Two power resistors in a motor driver give off 78 W for about 2 s at a time, 5 to 6 W on average, into still air at 60 °C. Their sink must stay below 85 °C, where a thermostat trips. It is also the driver's backbone; 300 a year.

Zero is mid-width, at the height of the lower pair of mounting posts. Posts (M2.5 screws): x ±51.8, y 0 and 28.5 mm. Resistor screws, M2.5: (-29.7, 9.2), (9.9, -12.2), (-29.7, 37.7), (9.9, 16.3). Thermostat screws, M2.5: x 36.3, y 2 and 26. Connector bracket, M2.5: x ±53, y 47. Cover posts, M3: x ±54, y -6.5 and 36.5. Resistors and thermostat sit on the back. A cover stands 21.2 mm in front of the back face. There is room for 125 mm of width and 70 mm of height.

A short burst goes into the metal: 78 W for 2 s is 156 J, and 0.13 kg of aluminium warms by only 1.3 °C. The average needs surface. Fifteen upright fins, 16.2 mm high on a plate 120.6 x 67.5 mm, give about 0.05 m². At 6 W/m²K that is a rise of some 20 °C, so about 80 °C in 60 °C air. This is an estimate to be tested.

A finned section is what extruding does well, and 6063 is the alloy for it. At this volume I saw a catalogue profile to length, drill and tap it, and anodise it black.

The pitch has to suit the screws. At 6.6 mm the holes at -29.7, 9.9 and 36.3 all fall midway between fins, in gaps of 5.2 mm. The outermost fins end at 46.9 mm, so posts, bracket and cover get a plain margin on either side. The 3.2 mm plate gives an M2.5 thread seven turns. The fins stop 1.8 mm short of the cover.

The model, in build123d:

```python
"""Heat sink, drawn in its place on the machine: the brief's x and y are y and z here, and its zero is at y = 67, z = 157.
The back face is at x = 18.2, and the fins point to +x."""

from build123d import *

PX = (1, 0, 0)
PY = (0, 1, 0)
PZ = (0, 0, 1)
CLEAR = {2.5: 2.9, 3: 3.4, 4: 4.5, 5: 5.5}
AXIS_X = -34.5
SHELF_W = 58
RIGHT = AXIS_X + SHELF_W / 2
SPACER_L = 3.2
ADAPTER_X = RIGHT + SPACER_L
ADAPTER_T = 2.5
STANDOFF_L, DRIVER_Y, DRIVER_W = 18, 67, 120.6
STANDOFFS = [(DRIVER_Y + dy, z) for dy in (-51.8, 51.8) for z in (157, 185.5)]
SINK_X, SINK_T, SINK_Z = ADAPTER_X + ADAPTER_T + STANDOFF_L, 3.2, (141, 208.5)
FINS, FIN_PITCH, FIN_T, FIN_H = 15, 6.6, 1.4, 16.2
RESISTOR_Y, RESISTOR_Z, RESISTOR_FEET = DRIVER_Y - 1.5 * FIN_PITCH, (155.5, 184), [(-19.8, 10.7), (19.8, -10.7)]
RESISTOR_SCREWS = [(RESISTOR_Y + dy, z + dz) for z in RESISTOR_Z for dy, dz in RESISTOR_FEET]
THERMOSTAT = (DRIVER_Y + 5.5 * FIN_PITCH, 171)
THERMOSTAT_EARS = 24
THERMOSTAT_SCREWS = [(THERMOSTAT[0], THERMOSTAT[1] + side * THERMOSTAT_EARS / 2) for side in (-1, 1)]
BRACKET_SCREWS = [(DRIVER_Y + dy, 204) for dy in (-53, 53)]
COVER_ROWS = (150.5, 193.5)
LONG_POSTS = [(DRIVER_Y - 54, z) for z in COVER_ROWS]
SHORT_POSTS = [(DRIVER_Y + 54, z) for z in COVER_ROWS]
ON_FLOOR = (Align.CENTER, Align.CENTER, Align.MIN)


def at(point, way=PZ, turn=0):
    """A place at the point, with its z axis along the way."""
    return Plane(point, x_dir=PY if way[0] else PX, z_dir=way).location * Rot(0, 0, turn)


def bore(mouths, way, d, depth, mode=Mode.SUBTRACT):
    with Locations(*[at(mouth, way) for mouth in mouths]):
        Cylinder(d / 2, depth, align=ON_FLOOR, mode=mode)


with BuildPart() as sink:
    with BuildSketch(Plane.XY.offset(SINK_Z[0])):
        with Locations((SINK_X, DRIVER_Y)):
            Rectangle(SINK_T, DRIVER_W, align=(Align.MIN, Align.CENTER))
        with Locations((SINK_X + SINK_T + FIN_H, DRIVER_Y)), GridLocations(0, FIN_PITCH, 1, FINS):
            RectangleRounded(FIN_H + 1, FIN_T, 0.5, align=(Align.MAX, Align.CENTER))
    extrude(amount=SINK_Z[1] - SINK_Z[0])
    bore([(SINK_X, y, z) for y, z in STANDOFFS], PX, CLEAR[2.5], SINK_T)
    bore([(SINK_X, y, z) for y, z in RESISTOR_SCREWS + THERMOSTAT_SCREWS + BRACKET_SCREWS], PX, 2.5, SINK_T)
    bore([(SINK_X, y, z) for y, z in LONG_POSTS + SHORT_POSTS], PX, 3, SINK_T)

result = sink.part
```
